One chassis plate joins two bogies and carries a cart's equipment. Datum: its middle; u along, y across (mm).

- Yokes below: M3 kingpins at u ±108. Each yoke has a 3 mm pin 8.6 to one side, at (108, 8.6) and (−108, −8.6), which must end its swivel at 13 degrees. Yokes hinge on the bogies at u ±128.
- Tray feet: M3 at (±12, ±35.5); brackets reach y ±51.5.
- Servo mount: M3 at (±25, 26), 3 mm dowels at (±25.8, 13).
- Stop button: 16 mm barrel, 20 mm collar, at (0, 76).
- Boards below, on clinched 4.2 mm standoffs: (−82, ±20), (−52, ±20), (78.5, −18.5), (63.5, 18.5).
- Controller's header, 5 × 18, at (54, 0).
- Servo lead's grommet, 12 mm, at (43, −24).
- Battery ties at (±34, ±17.6), cable ties at (−35, −43) and (80, 23.2).
- A hand leans anywhere along the middle line with 100 N.
- Mass matters. One a year.

Everything here is a hole in a flat plate, so I laser-cut it from 2 mm 5052-H32 aluminium, and finish the holes for kingpins, dowels and standoffs on the drill press.

The outline follows the load and the neighbours: 103 mm wide where the brackets stand, tapering to 24 mm at the ends, with a tab out to y 89 for the stop button.

The hand is worst over the header slot. At u 57.5 the moment is 100 × 70.5 × 185.5/256 = 5,110 N mm, and 54 mm of width remains beside the 21 mm slot. That gives 142 MPa, against a yield of 193.

Each swivel pin works in a window 6.9 mm long: 3 mm for the pin, plus 2 × 8.6 × sin 13° = 3.9 mm for its swing. The window is 4 mm wide.

The part in FreeCAD (millimetres):

```python
"""Deck."""

import math
import FreeCAD as App
import Part
from FreeCAD import Vector

M3_CLEAR = 3.4
SLIP = 0.03  # a hole that slips over a dowel is this much over it
M3_BORE = 3.1  # close on an M3 screw
BOGIE_U = 128
BOGIE_SWIVEL = 13
YOKE_SCREW_X = -20  # the kingpin
DOWEL_D = 3
SWIVEL_PIN = (YOKE_SCREW_X, 8.6)  # ends the swivel in a window of the deck
SWIVEL_WINDOW = (round(DOWEL_D + 2 * SWIVEL_PIN[1] * math.sin(math.radians(BOGIE_SWIVEL)), 1), 4)
DECK_T = 2
DECK_END = (116, 12)
DECK_WING = (25.5, 51.5)
STANDOFF_D = 4.2
STOP_Y = 76
STOP_TAB = (13, 89)  # half width and y of the tab's end
STOP_HOLE = 16.2
FOOT_SCREWS = (12, 35.5)
MOUNT_BAR_SCREWS = (25, 26)
MOUNT_DOWELS = (25.8, 13)
CONTROLLER_HEADER_U = 54
POWER_U = -67
POWER_HOLES = [(x, y) for x in (-15, 15) for y in (-20, 20)]
SIGNAL_U = 71
SIGNAL_HOLES = [(7.5, 18.5), (-7.5, -18.5)]
NEAR_TIE, FAR_TIE = (-35, -43), (80, 23.2)  # their slots in the deck
BATTERY_SIZE = (95, 34, 16)
TIE_U = 34
TIE = (3.6, 1.2)
YOKE_SCREW_HOLES = [(s * (BOGIE_U + YOKE_SCREW_X), 0) for s in (1, -1)]
SWIVEL_WINDOWS = [(s * (BOGIE_U + SWIVEL_PIN[0]), s * SWIVEL_PIN[1]) for s in (1, -1)]
DOWEL_HOLES = [(x * MOUNT_DOWELS[0], MOUNT_DOWELS[1]) for x in (-1, 1)]
FOOT_HOLES = [(x * FOOT_SCREWS[0], y * FOOT_SCREWS[1]) for y in (-1, 1) for x in (-1, 1)]
BAR_HOLES = [(x * MOUNT_BAR_SCREWS[0], MOUNT_BAR_SCREWS[1]) for x in (-1, 1)]
STANDOFF_HOLES = [(POWER_U + x, -y) for x, y in POWER_HOLES] + [(SIGNAL_U + x, -y) for x, y in SIGNAL_HOLES]
TIE_SLOTS = [(x * TIE_U, y * (BATTERY_SIZE[1] + TIE[1]) / 2) for x in (-1, 1) for y in (-1, 1)]
TIE_SLOT = (5, 2.4)
HEADER_SLOT = (7, 21)
SERVO_LEAD_HOLE = (43, -24, 12)  # u, y, diameter; the servo's plug passes through it


def deck_outline():
    near, far = [DECK_END, DECK_WING], [DECK_END, DECK_WING, STOP_TAB]
    return far + [(-x, y) for x, y in far[::-1]] + [(-x, -y) for x, y in near] + [(x, -y) for x, y in near[::-1]]


def holes(diameter, places):
    return [Part.makeCylinder(diameter / 2, DECK_T, Vector(x, y, 0)) for x, y in places]


def slots(size, places):
    length, width = size
    return [Part.makeBox(length, width, DECK_T, Vector(x - length / 2, y - width / 2, 0)) for x, y in places]


points = [Vector(x, y, 0) for x, y in deck_outline()]
deck = Part.Face(Part.makePolygon(points + points[:1])).extrude(Vector(0, 0, DECK_T))

cuts = holes(M3_CLEAR, FOOT_HOLES + BAR_HOLES)
cuts += holes(M3_BORE, YOKE_SCREW_HOLES)
cuts += slots(SWIVEL_WINDOW, SWIVEL_WINDOWS)
cuts += holes(STOP_HOLE, [(0, STOP_Y)])
cuts += holes(DOWEL_D + SLIP, DOWEL_HOLES)
cuts += holes(STANDOFF_D, STANDOFF_HOLES)
cuts += holes(SERVO_LEAD_HOLE[2], [SERVO_LEAD_HOLE[:2]])
cuts += slots(TIE_SLOT, TIE_SLOTS + [NEAR_TIE, FAR_TIE])
cuts += slots(HEADER_SLOT, [(CONTROLLER_HEADER_U, 0)])

result = deck.cut(cuts)
Part.show(result)
```
